Oil must not creep along a copper rod where it passes through a moulded nylon body. Design the seal for that joint: 50,000 a year, one per rod.

The rod is 14.3 mm in diameter. Take the edge of its last retaining groove as zero. From there it is plain, and nylon covers it up to 29.3 mm, where the oil begins. The nylon's outside is about 23.4 mm across up to 7.5 mm, and at least 28 mm from there to 26.5 mm. Keep 2.5 mm of nylon over the seal everywhere, and let nylon close on bare copper at both ends.

The seal is in place when glass-filled nylon is injected round it under pressure. Afterwards it can't be reached or replaced. It sees hot transformer oil at 105 °C, test cycles from -40 to 135 °C and a 2 bar leak test. Nylon expands more than copper, so expect the joint to open when hot.

A loose ring could shift under the melt or leave a space for flash, so this seal is cured onto the primed rod. The material is a low-temperature HNBR for the oil and the cold end, peroxide-cured to keep sulphur off the copper.

It is a band 21 mm long and 0.8 mm thick. Six round beads at 3.2 mm pitch stand 1 mm above it, 17.9 mm across. That leaves about 2.8 mm of nylon at the narrow end. The nylon flows between the beads, bonds to the primed rubber and shrinks onto it. If that bond parts, oil pressure leans each bead on the nylon behind it.

The mould parts along the rod. Its parting lines do no harm, because the nylon takes the rubber's exact form. The bonds can't be calculated; leak tests after cycling must prove them.

The model, in CadQuery:

```python
"""Conductor seal. A thin band with round beads.

Z = 0 is the band's end nearest the groove, 4.5 mm from the brief's zero; +Z points to the oil.
"""

import cadquery as cq

ROD_D = 14.3  # 9/16 in copper rod
SEAL_L = 21
SEAL_T = 0.8
BEADS, BEAD_PITCH, BEAD_R = 6, 3.2, 1  # the oil's pressure leans each against the nylon behind it

beads = (
    cq.Workplane("XZ")
    .pushPoints(
        [
            (ROD_D / 2 + SEAL_T, SEAL_L / 2 + (i - (BEADS - 1) / 2) * BEAD_PITCH)
            for i in range(BEADS)
        ]
    )
    .circle(BEAD_R)
    .revolve(360, (0, 0, 0), (0, 1, 0))
)

seal = (
    cq.Workplane("XY")
    .circle(ROD_D / 2 + SEAL_T)
    .extrude(SEAL_L)
    .union(beads)
    .faces(">Z")
    .workplane()
    .hole(ROD_D)
)

result = seal
```
